- One of three equal cranks that stop a pump's orbiting scroll from spinning and hold it midway between two fixed ones.
- Two parallel axes, 5 mm apart. Datum: middle of the orbiting plate, positive towards the housing.
- Housing axis: two 8 × 19 × 6 bearings at 13–19 and 29–35 mm, spacer between; inner rings 11.5 mm outside.
- Scroll axis: two 6 × 13 × 5 bearings at 0.5–5.5 and −5.5 to −0.5 mm. Shims, 6 × 8 × 1, lie between them and at 5.5–6.5 mm; the scroll must slide on after shimming.
- All inner rings are clamped endwise.
- A fixed cap with a 16.5 mm bore lies at 11–13 mm.
- Room: 21 mm diameter below the cap, 16 mm beyond 35 mm, ends at −14 and 44 mm.
- 1,425 rpm; 130 N sideways at the datum.
- In vacuum, greased bearings; 3,000 a year.

Equal throw on all three cranks matters most, so each is turned in one piece from tempered 42CrMo4 bar and ground on both axes.

A web 18.5 mm across and 3.5 mm thick joins the two pins. The shim beside it reaches 5 + 4 = 9 mm from the housing axis, so the web's 9.25 mm radius backs it fully. The web stops at 10 mm, 1 mm short of the fixed cap. An 11 mm collar passes through the cap and bears on the inner ring only.

The housing stem is 8.005 mm, a light press in its bearings. The scroll pin is 5.99 mm, so the scroll slides on after shimming. An M6 thread on the stem and an M5 on the pin take the nuts that clamp each stack.

Each ground seat has an undercut at its shoulder, 0.5 mm wide and 0.2 mm deep. A grinding wheel can't leave a sharp corner there; its radius would hold the shim off the web. The other half of the shim's 1 mm still sits on the full pin and stays centred.

At 130 N, the stem sees 130 × 16 / 50 = 42 MPa at its first bearing and 130 × 13.5 / 43 = 41 MPa in its undercut. The pin sees 130 × 6.5 / 17 = 50 MPa in its undercut, at the web. All three are low for this steel.

The model, in CadQuery:

```python
"""Pin crank. Clamped in a pair of ball bearings at each end, the three cranks time the orbiting scroll and hold its tip gaps."""

from math import copysign
import cadquery as cq

THROW = 5
STEM_FIT = 8.005
PIN_FIT = 5.99
PIN_BEARING_L = 5
SHIM_T = 1
CRANK_BEARING_L = 6
CRANK_BEARING_Z = 13
CRANK_SPACER_L = 10
CRANK_COLLAR = 11
CRANK_THREAD = 6
PIN_THREAD = 5
PIN_NUT_Z, CRANK_BORE_END = SHIM_T / 2 + PIN_BEARING_L, CRANK_BEARING_Z + 2 * CRANK_BEARING_L + CRANK_SPACER_L
WEB_D, WEB_Z, WEB_END = 18.5, PIN_NUT_Z + SHIM_T, 10
UNDERCUT_W, UNDERCUT_DEPTH = 0.5, 0.2  # half the shim stays on the full pin


def turned(outline):
    return cq.Workplane("XZ").polyline(outline).close().revolve(360, (0, 0, 0), (0, 1, 0))


def shaft_steps(start, steps):
    """(r, z) along steps (diameter, end, lead) that fall away from start, each ending in a cone of 22 degrees."""
    points = []
    for d, end, lead in steps:
        points += [(d / 2, start), (d / 2, end - copysign(2.5 * lead, end - start)), (d / 2 - lead, end)]
        start = end
    return points


def stepped(start, steps):
    return turned([(0, start), *shaft_steps(start, steps), (0, steps[-1][1])])


def undercut(d, z0, z1):
    """The ring to cut from a ground seat at its shoulder, for the grinding wheel's run-out."""
    inner, outer = d / 2 - UNDERCUT_DEPTH, d / 2 + UNDERCUT_DEPTH
    return turned([(inner, z0), (outer, z0), (outer, z1), (inner, z1)])


PIN_END = -12
CRANK_END = CRANK_BORE_END + 7.5
CRANK_STEPS = [(WEB_D, WEB_END, 0.2), (CRANK_COLLAR, CRANK_BEARING_Z, 0.2), (STEM_FIT, CRANK_BORE_END - 0.5, 0.2), (CRANK_THREAD, CRANK_END, 0.5)]
PIN_STEPS = [(PIN_FIT, 1.5 - PIN_NUT_Z, 0.2), (PIN_THREAD, PIN_END, 0.5)]

crank = stepped(WEB_Z, CRANK_STEPS).union(stepped(WEB_Z, PIN_STEPS).translate((THROW, 0, 0)))
crank = crank.cut(undercut(STEM_FIT, CRANK_BEARING_Z, CRANK_BEARING_Z + UNDERCUT_W))
crank = crank.cut(undercut(PIN_FIT, WEB_Z - UNDERCUT_W, WEB_Z).translate((THROW, 0, 0)))

result = crank
```
